This housing turns on a robot's lower arm and carries the forearm and three wrist motors. 1,000 a year, in weld spatter.

Datum: the forearm axis, above the elbow axis, which runs left-right 225 mm below.
- Elbow reducer: face 170 mm left; pilot 300, 24 M12 on 324.
- Elbow motor: face 35 mm left, looking right; pilot 114.3, four M12 on 200.
- Forearm: face 372 mm forward; bore 162, twelve M12 on 216.
- Wrist motors: face 115 mm forward, looking back; pilots 110, M8 on 145; centres 96 mm from the axis, 57° left, 45° right and 135° right of up. Their gears run in grease; the largest, 144 mm across and on the forearm axis, goes in with the forearm.
- Centre shaft bearing, 47 × 14, from 126 mm forward.
- Torque 5,850 N m, peak 11,000.
- Travel 214°, ended by a 64 mm buffer on the lower arm, 222 mm from the elbow axis: 77 kN, in a crash 240.

Reducer, motors, gears and forearm must stay in line with each other, so one casting holds them all. Ductile iron yields before it cracks, which the 240 kN stop load calls for. Sand casting gives the closed gear room by a core.

The gearbox walls are mostly 16 to 20 mm, and the wrist motors' wall is 27 mm at the pads to hold M8 threads. Each wrist motor gets three screws, since the fourth would land at the centre bearing. The forearm flange is 254 mm across and 36 mm thick, enough for 24 mm deep threads, with a 10 mm high pilot.

Two stop lugs reach 250 mm from the elbow axis. Their faces stand 234° apart: 214° of travel, 17° for the buffer's width and 3° to spare.

Only raised pads, pilots, bores and holes are machined, from five sides. Open faced rims have a 0.8 mm chamfer.

The part in CadQuery (millimetres):

```python
"""Elbow casing. The origin lies on the forearm axis, straight above the elbow axis; x is up, y right and z forward. J3 is the elbow, J4 to J6 are the wrist's axes."""

import math
import cadquery as cq

X, Y, Z = cq.Vector(1, 0, 0), cq.Vector(0, 1, 0), cq.Vector(0, 0, 1)


def sin(degrees):
    return math.sin(math.radians(degrees))


def cos(degrees):
    return math.cos(math.radians(degrees))


def plane_at(origin, out):
    out = cq.Vector(out)
    return cq.Plane(cq.Vector(origin), Y if abs(out.normalized().x) > 0.999 else X, out)


def ring(origin, out, radius, count, start=0):
    """Evenly spaced points round an axis."""
    plane = plane_at(origin, out)
    return [plane.toWorldCoords((radius * cos(start + 360 * k / count), radius * sin(start + 360 * k / count), 0)) for k in range(count)]


def pair(middle, way, half):
    return [cq.Vector(middle) + way.normalized() * half * side for side in (-1, 1)]


ELBOW_OFFSET = 225
ELBOW = cq.Vector(-ELBOW_OFFSET, 0, 0)  # J3 in the forearm's frame
LEAD_IN = 0.8
EDGE_BREAK, RIM_BREAK = 0.5, 0.8  # chamfers on cut edges that a hand meets, and where a faced pad ends on cast skin
PITCH = {3: 0.5, 4: 0.7, 5: 0.8, 6: 1, 8: 1.25, 10: 1.5, 12: 1.75, 16: 2, 33: 2}
SLIP = 0.02
FIXTURE_HOLE = 8.5  # holds a casting on the machine's table
CIRCLIP_47 = (49.5, 1.85)  # the groove's diameter and width


# What each cut takes away, by radius and height over its place; then its places and the way out
def seat(at, out, d, depth):
    r = d / 2
    return [(0, 0), (r + LEAD_IN, 0), (r, -LEAD_IN), (r, -depth), (0, -depth)], [at], out


def spigot(at, out, d, height):
    r = d / 2
    return [(r, 0), (r + 1, 0), (r + 1, height), (r - LEAD_IN, height), (r, height - LEAD_IN)], [at], out


def groove(at, out, d, width):
    """For a circlip; at: the bearing's face"""
    return [(0, 0), (d / 2, 0), (d / 2, width), (0, width)], [at], out


def holes(points, out, d, depth, kind="drill", sink=0, runout=3):
    """kind: drill, point (drawn with its cone), tap or ream; sink: the mouth's chamfer; runout: pitches drilled past a thread"""
    r = d / 2
    mouth = [(0, 0), (r + sink, 0), (r, -sink)] if sink else [(0, 0), (r, 0)]
    if kind == "tap":
        core, end = r - PITCH[d] / 2, -depth - runout * PITCH[d]
        profile = [*mouth, (r, -depth), (core, -depth), (core, end), (0, end)]
    elif kind == "ream":
        profile = [*mouth, (r, -depth - 0.5), (0, -depth - 0.5 - 0.6 * r)]
    else:
        profile = [*mouth, (r, -depth), (0, -depth - (0.6 * r if kind == "point" else 0))]
    return profile, points, out


def zero_hole(at, out):
    """Both links of each joint have one; a two-pin gauge enters the pair only at the axis's zero, where the encoder is set"""
    return holes([at], out, 6, 8, "ream")


J3_REDUCER_LENGTH, J3_REDUCER_PILOT, J3_REDUCER_FLANGE_TO = 115, 150, 45
J3_CASE_SCREWS = (12, 24, 162)  # size, count, radius
LARGE_MOTOR_SCREW_CIRCLE, LARGE_MOTOR_SPIGOT = 100, 57.15
SMALL_MOTOR_SCREW_CIRCLE, SMALL_MOTOR_SPIGOT = 72.5, 55
MOTOR_PAD = 178
WRIST_MOTOR_PAD = 132
MOTOR_GAP = 65  # from a main reducer's back to its motor's face
ARM_BUNDLE = 25
WRIST_BUNDLE = 20
CLAMP_WALL = 8
NOSE_CLAMP = (ARM_BUNDLE, cq.Vector(-142, -104, 260), Z, cq.Vector(-3, 4, 0))
GEARBOX_CLAMP = (WRIST_BUNDLE, cq.Vector(-10, 141, 185), Y, -Z)


def clamp_screws(clamp):
    bore, foot, out, along = clamp
    return pair(foot, out.cross(along), bore / 2 + CLAMP_WALL)


def motor_screws(screw_circle, origin, out):
    return ring(origin, out, screw_circle, 4, 45)


J3_OUTPUT = -215
J3_CASE = J3_OUTPUT + J3_REDUCER_FLANGE_TO
J3_MOTOR = J3_OUTPUT + J3_REDUCER_LENGTH + MOTOR_GAP
ELBOW_DRUM = [(0, J3_CASE), (176, J3_CASE), (182, J3_CASE + 6), (179, -84, 30), (130, J3_MOTOR - 5, 10), (0, J3_MOTOR - 5)]
MOTOR_FACE, GEARBOX_FRONT, NOSE, NOSE_SPIGOT, NOSE_SPIGOT_HEIGHT, GEAR_DISTANCE = 115, 260, 372, 81, 10, 96
WRIST_MOTORS = [cq.Vector(GEAR_DISTANCE * cos(a), GEAR_DISTANCE * sin(a), MOTOR_FACE) for a in (-57, 45, 135)]  # J4, J5, J6
GEARBOX_LEFT = -157
GEARBOX_PLAN = [(126, GEARBOX_LEFT, 30), (141, -10, 200), (141, 141, 34), (-138, 141, 40)]
GEARBOX_TAILS = [(MOTOR_FACE + 5, [(-268, -70, 40), (-268, GEARBOX_LEFT, 26)]), (GEARBOX_FRONT, [(-326, -70, 40), (-326, GEARBOX_LEFT, 26)])]
GEARBOX_NOSE = [(0, 240), (105, 240), (104, 334, 8), (127, 336, 5), (127, NOSE), (NOSE_SPIGOT, NOSE), (NOSE_SPIGOT, NOSE + NOSE_SPIGOT_HEIGHT), (0, NOSE + NOSE_SPIGOT_HEIGHT)]
GEARBOX_ROOM = [(106, -130, 20), (123, -10, 180), (123, 121, 20), (-131, 121, 24)]
GEARBOX_ROOM_TAILS = [(142, [(-260, -74, 24), (-260, -145, 12)]), (244, [(-302, -74, 24), (-302, -145, 12)])]
J3_STOP_ANGLES = (-9, 225)  # faces of the stop lugs, from forward round under the elbow
J3_LUG_TOP, J3_LUG_REACH = -195, 250
J3_LUG_PLAN = [(160, -15), (176, -15), (183, 0, 30), (J3_LUG_REACH, 0, 4), (J3_LUG_REACH, 9, 14), (165, 46)]  # radius, degrees behind the face
J3_LUG_COVE = [(-0.5, -0.5, 8), (2, -22), (2, 3), (-24, 3)]
J3_LUG_SECTION = [(156, J3_CASE + 1), (185, J3_CASE + 1, 8), (198, J3_LUG_TOP - 1), (J3_LUG_REACH + 2, J3_LUG_TOP - 1), (J3_LUG_REACH + 2, -142, 20), (170, -82), (156, -82)]  # radius, y
GEARBOX_BOSSES = [cq.Vector(146, y, z) for y in (-60, 60) for z in (162, 218)]
FOREARM_SCREWS = (12, 12, 108)
J6_BEARING_Z = 126
ELBOW_BRACKET_SCREWS = pair((60, GEARBOX_LEFT, 170), Z, 16)
ELBOW_HOSE_SCREWS = pair((55, GEARBOX_LEFT, 228), X, 30)
WRIST_MOTOR_SCREWS = [p for at in WRIST_MOTORS for p in motor_screws(SMALL_MOTOR_SCREW_CIRCLE, at, -Z) if math.hypot(p.x, p.y) > 50]  # three each
J3_PORT = ELBOW + cq.Vector(0, J3_MOTOR - 5, -104)
GEARBOX_PORTS = [cq.Vector(68, 141, 160), cq.Vector(-68, 141, 160)]
ELBOW_FIXTURE = [ELBOW + cq.Vector(162 * cos(a), J3_CASE, 162 * sin(a)) for a in (157.5, 202.5, 247.5, 307.5)]
ELBOW_CASING_PADS = [
    (cq.Vector(0, 0, NOSE), Z),  # forearm face
    (cq.Vector(0, 0, MOTOR_FACE), -Z),  # wrist motor face
    (ELBOW + Y * J3_MOTOR, Y),  # J3 motor face
]
ELBOW_CASING_CUTS = [
    # fixture counterbores and holes
    holes(ELBOW_FIXTURE, -Y, 16, 26, "point"),
    holes(ELBOW_FIXTURE, -Y, FIXTURE_HOLE, 110),
    # forearm pilot and threads
    spigot((0, 0, NOSE), Z, 2 * NOSE_SPIGOT - 0.08, NOSE_SPIGOT_HEIGHT),
    holes(ring((0, 0, NOSE), Z, *FOREARM_SCREWS[:0:-1], 15), Z, 12, 24, "tap"),
    # wrist motor pilots and threads
    *[seat(at, -Z, 2 * SMALL_MOTOR_SPIGOT, 12) for at in WRIST_MOTORS],
    holes(WRIST_MOTOR_SCREWS, -Z, 8, 16, "tap"),
    # J6 shaft opening, bearing seat and circlip groove
    seat((0, 0, MOTOR_FACE), -Z, 41, 32),
    seat((0, 0, MOTOR_FACE), -Z, 47 + SLIP, J6_BEARING_Z + 14 - MOTOR_FACE),
    groove(Z * J6_BEARING_Z, -Z, *CIRCLIP_47),
    # J3 reducer pilot and case threads
    seat(ELBOW + Y * J3_CASE, -Y, 2 * J3_REDUCER_PILOT, 40),
    holes(ring(ELBOW + Y * J3_CASE, Y, *J3_CASE_SCREWS[:0:-1]), -Y, 12, 25, "tap"),
    # J3 motor pilot and threads
    seat(ELBOW + Y * J3_MOTOR, Y, 2 * LARGE_MOTOR_SPIGOT, 40),
    holes(motor_screws(LARGE_MOTOR_SCREW_CIRCLE, ELBOW + Y * J3_MOTOR, Y), Y, 12, 24, "tap"),
    # J3 grease inlet and way
    holes([J3_PORT], Y, 6, 12, "tap"),
    holes([J3_PORT], Y, 5, 39),
    # gearbox grease inlet and outlet
    holes(GEARBOX_PORTS[:1], Y, 6, 24, "tap"),
    holes(GEARBOX_PORTS[1:], Y, 12, 25, "tap"),
    # bracket, clamp and equipment threads
    holes(ELBOW_BRACKET_SCREWS + ELBOW_HOSE_SCREWS, -Y, 8, 14, "tap"),
    holes(clamp_screws(NOSE_CLAMP), Z, 6, 16, "tap"),
    holes(clamp_screws(GEARBOX_CLAMP), Y, 6, 12, "tap"),
    holes(GEARBOX_BOSSES, X, 10, 12, "tap", sink=EDGE_BREAK),
    zero_hole(ELBOW + cq.Vector(0, -150, -182), -Z),
]
J4_CENTRE_GEAR = (2, 70)  # module, teeth


def outline(corners, plane):
    """A wire through the corners (u, v) or (u, v, radius)."""
    face = cq.Face.makeFromWires(cq.Wire.makePolygon([cq.Vector(c[0], c[1], 0) for c in corners], close=True))
    for corner in corners:
        if len(corner) == 3:
            at = cq.Vector(corner[0], corner[1], 0)
            face = face.fillet2D(corner[2], [min(face.Vertices(), key=lambda v: (v.Center() - at).Length)])
    return face.outerWire().moved(cq.Location(plane))


def spin(profile, origin=(0, 0, 0), axis=Z):
    """Revolves a profile of (radius, height) about an axis."""
    plane = plane_at(origin, axis)
    side = cq.Plane(cq.Vector(origin), plane.xDir, -plane.yDir)
    return cq.Workplane(side).add(outline(profile, side)).toPending().revolve(360, (0, 0, 0), (0, 1, 0))


def slab(corners, axis, start, end, edge=0):
    """An outline drawn along Y (x, z) or Z (x, y), with rounded rims."""
    plane = cq.Plane(axis * start, X, -Y if axis == Y else Z)
    body = cq.Workplane(plane).add(outline(corners, plane)).toPending().extrude((end - start) * plane.zDir.dot(axis))
    if edge:
        body = body.faces(cq.selectors.ParallelDirSelector(axis)).edges().fillet(edge)
    return body


def rectangle(u0, u1, v0, v1, radius):
    return [(u, v, radius) for u, v in ((u0, v0), (u1, v0), (u1, v1), (u0, v1))]


def square(middle, side, radius):
    return rectangle(middle.x - side / 2, middle.x + side / 2, middle.y - side / 2, middle.y + side / 2, radius)


def boss(top, out, radius, height):
    """A drafted round boss, by the middle of its top."""
    return spin([(0, 0), (radius, 0), (radius + 2, -3), (radius + 2 + height / 20, -height), (0, -height)], top, out)


def blend(body, feature, radius):
    """Adds a feature and rounds the seams that it makes."""
    joined = body.union(feature)
    old = cq.Compound.makeCompound(body.edges().vals() + feature.edges().vals())
    seams = [e for e in joined.edges().vals() if cq.Vertex.makeVertex(*e.positionAt(0.5).toTuple()).distance(old) > 0.001]
    return joined.newObject(seams).fillet(radius)


def round_about(centre, angle, side, corners):
    """Corners (x, z) from their radii about a joint, and their degrees to one side of an angle."""
    return [(centre.x + r * cos(angle + side * turn), centre.z + r * sin(angle + side * turn), *rest) for r, turn, *rest in corners]


def motor_pad(middle):
    half = MOTOR_PAD / 2
    return slab(rectangle(middle.x - half, middle.x + half, middle.z - half, middle.z + half, 16), Y, middle.y - 10, middle.y)


def reducer_room(length, pilot, flange_to):
    """The grease room behind a main reducer's pilot, from the case's seat toward the motor."""
    back = length - flange_to
    return [(0, 30), (pilot - 3, 30), (pilot + 3, 36), (pilot + 3, back + 6, 8), (120, back + 28, 8), (0, back + 30)]


def machine(body, cuts):
    """Cuts a casting's seats, pilots and holes. Its faced pads are drawn at their finished height."""
    tools = [spin(profile, p, out).val() for profile, points, out in cuts for p in points]
    return body.cut(cq.Workplane("XY").newObject(tools))


def faced(body, at, out):
    """The faces of a body that a facing cut leaves."""
    return [face for face in body.faces("%PLANE").vals() if face.normalAt().dot(out) > 0.999 and abs((face.Center() - at).dot(out)) < 0.01]


def rims(body, pads):
    """The edges round the faced pads."""
    return [edge for at, out in pads for face in faced(body, at, out) for edge in face.outerWire().Edges()]


def casing_loft(plan, tails, edge):
    sections = [outline(plan + tail, cq.Plane(cq.Vector(0, 0, z), X, Z)) for z, tail in tails]
    body = cq.Workplane("XY").newObject(sections).toPending().loft(ruled=True)
    return body.faces("|Z").edges().fillet(edge)


def j3_lug(angle, side):
    body = slab(round_about(ELBOW, 90 + angle, side, J3_LUG_PLAN), Y, J3_LUG_TOP, 0, 3)
    return body.intersect(spin(J3_LUG_SECTION, ELBOW, Y))


def elbow_casing_casting():
    lugs = [j3_lug(angle, side) for angle, side in zip(J3_STOP_ANGLES, (-1, 1))]
    drum = spin(ELBOW_DRUM, ELBOW, Y)

    room = (
        casing_loft(GEARBOX_ROOM, GEARBOX_ROOM_TAILS, 8)
        .cut(drum)
        .cut(lugs[0])
        .cut(boss(Z * (J6_BEARING_Z + 18), Z, 32, 10))
    )
    for p in clamp_screws(NOSE_CLAMP):  # these keep the threads out of the grease
        room = room.cut(boss(p - Z * 26, -Z, 8, 16))

    casing = casing_loft(GEARBOX_PLAN, GEARBOX_TAILS, 20)
    casing = blend(casing, spin(GEARBOX_NOSE), 14)
    casing = blend(casing, drum, 12)
    for lug in lugs:
        casing = casing.union(lug)
    # the front lug also stands on the gearbox's wall, and has a cove there
    cove = slab(J3_LUG_COVE, Z, 182, J3_LUG_REACH - 6)
    casing = casing.union(cove.rotate((0, 0, 0), (0, 1, 0), -J3_STOP_ANGLES[0]).translate(ELBOW + Y * GEARBOX_LEFT))
    for top in GEARBOX_BOSSES:
        casing = casing.union(boss(top, X, 12, 16))
    casing = casing.union(motor_pad(ELBOW + Y * J3_MOTOR))
    for at in WRIST_MOTORS:
        casing = casing.union(slab(square(at, WRIST_MOTOR_PAD, 18), Z, MOTOR_FACE, MOTOR_FACE + 24))
    casing = casing.union(spin([(0, MOTOR_FACE), (40, MOTOR_FACE), (40, MOTOR_FACE + 20), (0, MOTOR_FACE + 20)]))

    # grease rooms
    casing = casing.cut(spin(reducer_room(J3_REDUCER_LENGTH, J3_REDUCER_PILOT, J3_REDUCER_FLANGE_TO), ELBOW + Y * J3_CASE, Y))
    casing = casing.cut(room)
    mouth = tip_radius(*J4_CENTRE_GEAR) + 3
    casing = casing.cut(spin([(0, 230), (100, 230), (84, 262, 20), (84, 335, 10), (mouth, 345, 5), (mouth, 400), (0, 400)]))
    for at in WRIST_MOTORS:
        casing = casing.cut(spin([(0, -10), (52, -10), (52, 40), (0, 40)], at))
    return casing


def tip_radius(module, teeth):
    return module * (teeth / 2 + 1)


casing = elbow_casing_casting()
casing = casing.newObject(rims(casing, ELBOW_CASING_PADS)).chamfer(RIM_BREAK)
result = machine(casing, ELBOW_CASING_CUTS)
```
